Under a robot's turntable, a pinion drives a toothed ring, and this part keeps fingers and loose cables out of the place where they meet. From the ring's axis the pinion stands 210 mm out and is 66 mm across its teeth; the ring's teeth reach 183 mm. Both sit on an aluminium plate 19.05 mm thick, whose flat front edge is 256 mm from the axis and about 72 mm wide between rounded corners. Above the plate's top the pinion's teeth run from 5 to 27 mm, and the turning deck passes at 29 mm, with a screw head under it that circles 263 mm from the axis and hangs down to 24 mm. A hand may push with 100 N. The part must come off without disturbing the gears. 1,000 a year.

Three sides of the pinion are open and the ring closes the fourth, so the guard is a U. I cut it from 3.04 mm S235 sheet and bend it twice.

The sides are 77 mm apart inside, 5.5 mm from the pinion's teeth, and end 5 mm short of the ring's. The front wall and the bends are 21 mm high, start 1 mm above the plate and leave 7 mm under the turning deck and 2 mm under its screw head.

At that height the sides would be too low. A fingertip fits through a 7 mm slot, from which ISO 13857 asks for 20 mm to the danger, and the gears close on it only 17 mm behind the sides' outer faces. So the sides are 24 mm high, from 10 mm behind the front wall to their ends, which leaves a slot of 4 mm, from which 2 mm are enough. The front wall, over 70 mm from that place, and the bends stay 21 mm high to clear the screw head.

A tongue 48 mm wide hangs from the front wall over the plate's edge, where two M5 screws hold it. They can be reached from the front, and the guard then slides off forward past the gears. Its sides reach 25 mm above the plate, 1 mm higher than the deck's screw head hangs, so if that head stands in their way, the deck is turned a little first.

Each side is a free arm that ends 74 mm from the front wall. A push of 100 N at its end gives some 230 MPa in that wall, only just under the steel's yield of 235, and moves the end about 2 mm, so it stays off the teeth. Thinner sheet would bend for good. Free corners are rounded by 4 mm, those of the sides' 3 mm steps by 1 mm.

The model, in CadQuery:

```python
"""Pinion guard. Fences the pinion and its nip, from the plate's front edge to the ring's teeth. The ring's axis is z, and z = 0 is the plate's underside."""

import cadquery as cq

SIDES = (-1, 1)  # left and right in y
SHEET = 3.04
THICK_T = 19.05
CLEAR = {3: 3.4, 4: 4.5, 5: 5.5, 6: 6.6, 8: 9, 10: 11}
FRAME_HALF = [(195, 106), (60, 150), (-92, 150), (-120, 228), (-170, 228), (-197, 106), (-256, 42)]
PINION_GUARD_Y, PINION_GUARD_END, PINION_GUARD_H, PINION_GUARD_BOLT = 40, -184, 21, 14
PINION_GUARD_STEP, PINION_GUARD_SIDE_H = -246, 24  # from the step to their ends the sides are higher, so that no fingertip fits under the deck


def block(x0, x1, y0, y1, z0, z1):
    """A box between those faces."""
    return cq.Workplane("XY").box(x1 - x0, y1 - y0, z1 - z0, centered=False).translate((x0, y0, z0))


nose, low = FRAME_HALF[-1][0], THICK_T + 1
outer, inner = PINION_GUARD_Y + SHEET / 2, PINION_GUARD_Y - SHEET / 2

# sheet bent to a U, with the inside radius SHEET
room = block(nose, PINION_GUARD_END, -inner, inner, low, low + PINION_GUARD_H).edges("|Z and <X").fillet(SHEET)
part = (
    block(nose - SHEET, PINION_GUARD_END, -outer, outer, low, low + PINION_GUARD_H)
    .edges("|Z and <X")
    .fillet(2 * SHEET)
    .cut(room)
    .union(block(nose - SHEET, nose, -PINION_GUARD_BOLT - 10, PINION_GUARD_BOLT + 10, 1, low))
)
for y in (s * PINION_GUARD_Y for s in SIDES):
    part = part.union(
        block(PINION_GUARD_STEP, PINION_GUARD_END, y - SHEET / 2, y + SHEET / 2, low + PINION_GUARD_H, low + PINION_GUARD_SIDE_H)
    )

part = part.edges("|Y").filter(lambda e: abs(e.Center().x - PINION_GUARD_STEP) < 0.1).fillet(1)
part = part.edges("(|Y and >X) or (|X and <Z)").fillet(4)

bolt_holes = (
    cq.Workplane("YZ", origin=(nose, 0, THICK_T / 2))
    .pushPoints([(s * PINION_GUARD_BOLT, 0) for s in SIDES])
    .circle(CLEAR[5] / 2)
    .extrude(-SHEET)
)

result = part.cut(bolt_holes)
```
